To zero two joints of a robot, a sprung pin drops into a notch on the next link. We need the piece that carries the notch, and one design for both places.

The gauge pin is 4 mm thick and tapers over its last 3 mm to a blunt tip 1 mm across. It comes straight down on the piece's top, can travel up to 5 mm below it, and must centre itself across the notch. It pushes sideways with a few newtons at most.

Both places are reamed 10 mm holes in aluminium castings, one 14 mm deep and one 36. The top has to stand 64 mm out of the first and 42 mm out of the second. The piece is set to a gauge and must never shift after that. Expect water, clay dust and thousands of touches by the pin. We use 3,000 a year.

Both places add up to the same length: 64 + 14 = 42 + 36 = 78 mm. So one plain pin serves both.

Its top has a 90° vee right across, 3 mm deep. The gauge pin's 1 mm tip settles on the two flanks at 2.5 mm and never reaches the bottom, where dirt collects.

The notch must neither wear nor rust, which leads to stainless steel 420, turned, notched, hardened and ground. At 10.04 mm the pin is a press fit in its hole and needs no screw that could work loose. Short lead-ins at the ends start it straight.

At 10 mm it is also stiff enough. Where it stands out 64 mm, 5 N from the side bend it by 5 × 64³ / (3 × 200,000 × 491) = 0.004 mm.

CAD program (FreeCAD, mm):

```python
"""Long mark."""

import FreeCAD as App
import Part
from FreeCAD import Vector

LEAD_IN = 0.5
MARK_D = 10
MARK_PRESS = 0.04
LONG_MARK = 78
NOTCH = 3


def spin(points):
    """Revolves corners (radius, height) about the Z axis."""
    corners = [Vector(r, 0, z) for r, z in points]
    face = Part.Face(Part.makePolygon(corners + corners[:1]))
    return face.revolve(Vector(0, 0, 0), Vector(0, 0, 1), 360)


def notch(half):
    """A vee of 90 degrees along the X axis."""
    corners = [Vector(-half, y, z) for y, z in ((0, -NOTCH), (NOTCH + 1, 1), (-NOTCH - 1, 1))]
    face = Part.Face(Part.makePolygon(corners + corners[:1]))
    return face.extrude(Vector(2 * half, 0, 0))


length = LONG_MARK
r = (MARK_D + MARK_PRESS) / 2

mark = spin([
    (0, -length),
    (r - LEAD_IN, -length),
    (r, -length + LEAD_IN),
    (r, -LEAD_IN),
    (r - LEAD_IN, 0),
    (0, 0),
])
mark = mark.cut(notch(MARK_D))

result = mark
Part.show(result)
```
